- Main longitudinal member on the right of a pallet robot's frame, seen from the front; 400 a year.
- Datum: drive axle y = 0, rear positive; heights from the floor.
- Stands on a base plate (top at 33, ends at y ±510). Cross members meet its inner face, 285 from the robot's centre. A swinging arm runs 300 from the centre.
- Drive gearbox flange, 118 across, passes at y 0, height 100, and moves 7 up and down.
- A 35 mm hinge pin lies at y -200, height 100, its inner end clamped in a lug 215 to 227 from the centre. The plate that swings on the pin passes through at y -450 to -350, height 110 to 125, and must be stopped at 2 degrees each way.
- A lift guide plate needs a true face 287 from the centre above height 153, a ledge at 203, and six M10 screws at y ±30, ±90, ±157, height 183.
- Electronics tray rests at height 146, on M5 screws at y -335 and -468.
- Two servo drives on the outer face: M5 at y 163, 307, 325, 469, height 90.
- Carries up to 6.6 kN of payload.

Most of what the beam must do is let things pass through it or locate them, so it is a profile laser cut from 12 mm S235. That fits between the cross members and the swinging arm with 3 mm to spare.

The arch for the gearbox is 124 wide and reaches height 171. This leaves 3 mm at each side of the flange and 5 above it at full swing. Only 32 mm of steel remains over the arch, and the guide plate screwed across it helps there.

The front window is also the swing stop. Its top edge at 133.7 and a ledge at 101.3 meet the swinging plate's front edge at 2 degrees up and down.

Welding distorts the frame, so the guide plate's seat is milled 2 mm deep afterwards. The ledge is milled to 203 in the same set-up, so the blank is cut 2 mm higher there, to 205. The 35 mm bore holds the hinge pin directly, together with the lug. The pin has only 0.04 mm of play, which a laser cut can't give, so the hole is cut to 32 and bored to 35 H7 in line with the lug's once the frame is welded.

CAD program (FreeCAD, mm):

```python
"""Right side beam: x runs rearward from the drive axle, y is the height above the floor, z = 0 is the inner face and z points outward."""

import math
import FreeCAD as App
import Part
from FreeCAD import Vector

PITCH = {3: 0.5, 4: 0.7, 5: 0.8, 6: 1, 8: 1.25, 10: 1.5, 12: 1.75}
CLEAR = {3: 3.2, 5: 5.5, 6: 6.6, 8: 9, 10: 11}
BASE_Z = 33
FRAME_STOCK = 2  # milled off the guide plate's seat, once the frame is welded
BEAM_T = 12
BEAM_END, BEAM_TOP, HUMP_TOP, HUMP_Y, HUMP_FOOT_Y = 482, 146, 203, 168, 205
BEAM_SEAT_Z = 153
ARCH_D, ARCH_RISE, ARCH_GAP = 124, 9, 70
CASTOR_Y = 400
CASTOR_H = 110
HINGE_Y, SWING = -CASTOR_Y / 2, 2  # halfway from the drive axle to the castor under the swinging plate, so that drive wheel and castor share the load
SWING_PLATE_W = 100
SWING_PLATE_T = 15
SWING_WINDOW_W, SWING_WINDOW_Z, SWING_NOSE = 108, 90, 14  # the side beam's window stops the swing plate both ways
BUSH_ID = 35
WHEEL_D = 200
AXLE_Z = WHEEL_D / 2
GUIDE_PLATE_SCREWS = [(s * u, 183) for s in (-1, 1) for u in (30, 90, 157)]
SHELF_SCREWS_Y = (-335, -468)
FOOT_L = 14
DRIVER, DRIVERS_Y, DRIVER_Z = (130, 88, 36), (235, 397), 90


def two(width, x=0, y=0):
    return [(x - width / 2, y), (x + width / 2, y)]


def feet(size, x=0, y=0):
    return two(size[0] + FOOT_L, x, y)


BEAM_DRIVER_TAPS = [p for y in DRIVERS_Y for p in feet(DRIVER, y, DRIVER_Z)]
TAP_DEPTH = {5: 12, 6: 14, 8: 16, 10: 24, 12: 25}  # blind threads; the core hole goes two pitches deeper


def blind_thread(d):
    """What drill and tap take out, down from z = 0."""
    core, deep = (d - PITCH[d]) / 2, TAP_DEPTH[d] + 2 * PITCH[d]
    return turned((0, 0), (d / 2, 0), (d / 2, -TAP_DEPTH[d]), (core, -TAP_DEPTH[d]), (core, -deep), (0, -deep - 0.6 * core))


def turned(*profile):
    """A body of revolution about z from (radius, z) corners."""
    points = [Vector(r, 0, z) for r, z in profile]
    face = Part.Face(Part.makePolygon(points + points[:1]))
    return face.revolve(Vector(0, 0, 0), Vector(0, 0, 1), 360)


def swung(z, angle):
    """Height of the swing plate's front edge, which stands at z, when the rocker has swung so far."""
    a, reach = math.radians(angle), CASTOR_Y + SWING_PLATE_W / 2 + HINGE_Y
    return round(AXLE_Z + (z - AXLE_Z) * math.cos(a) + reach * math.sin(a), 1)


def plate(*corners):
    """A plate of the beam's thickness from (x, y) corners."""
    points = [Vector(x, y, 0) for x, y in corners]
    return Part.Face(Part.makePolygon(points + points[:1])).extrude(Vector(0, 0, BEAM_T))


def swing_window():
    (front, _), (back, _) = two(SWING_WINDOW_W, -CASTOR_Y)
    nose, lintel = swung(CASTOR_H, -SWING), swung(CASTOR_H + SWING_PLATE_T, SWING)
    window = plate((front, lintel), (front, nose), (front + SWING_NOSE, nose), (front + SWING_NOSE, SWING_WINDOW_Z), (back, SWING_WINDOW_Z), (back, lintel))
    upright = [e for e in window.Edges if abs(e.CenterOfMass.z - BEAM_T / 2) < 0.001]
    return window.makeFillet(2, upright)


def wheel_arch():
    r, low, high = ARCH_D / 2, AXLE_Z - ARCH_RISE, AXLE_Z + ARCH_RISE
    outline = Part.Wire([
        Part.Arc(Vector(r, high, 0), Vector(0, high + r, 0), Vector(-r, high, 0)).toShape(),
        Part.LineSegment(Vector(-r, high, 0), Vector(-r, low, 0)).toShape(),
        Part.Arc(Vector(-r, low, 0), Vector(0, low - r, 0), Vector(r, low, 0)).toShape(),
        Part.LineSegment(Vector(r, low, 0), Vector(r, high, 0)).toShape(),
    ])
    return Part.Face(outline).extrude(Vector(0, 0, BEAM_T))


half = [(BEAM_END, BASE_Z), (BEAM_END, BEAM_TOP), (HUMP_FOOT_Y, BEAM_TOP), (HUMP_Y, HUMP_TOP - 5), (HUMP_Y, HUMP_TOP)]
beam = plate(*half, *[(-u, v) for u, v in half[::-1]])
beam = beam.cut(swing_window())
beam = beam.cut(wheel_arch())
beam = beam.cut(Part.makeBox(ARCH_GAP, AXLE_Z, BEAM_T, Vector(-ARCH_GAP / 2, 0, 0)))

# seat of the guide plate
beam = beam.cut(Part.makeBox(2 * HUMP_FOOT_Y, HUMP_TOP - BEAM_SEAT_Z, FRAME_STOCK, Vector(-HUMP_FOOT_Y, BEAM_SEAT_Z, 0)))

for places, d in ((GUIDE_PLATE_SCREWS, CLEAR[10]), ([(HINGE_Y, AXLE_Z)], BUSH_ID), (BEAM_DRIVER_TAPS, 5)):
    for x, y in places:
        beam = beam.cut(Part.makeCylinder(d / 2, BEAM_T, Vector(x, y, 0)))

for y in SHELF_SCREWS_Y:
    thread = blind_thread(5)
    thread.Placement = App.Placement(Vector(y, BEAM_TOP, BEAM_T / 2), App.Rotation(Vector(0, 0, 1), Vector(0, 1, 0)))
    beam = beam.cut(thread)

result = beam
Part.show(result)
```
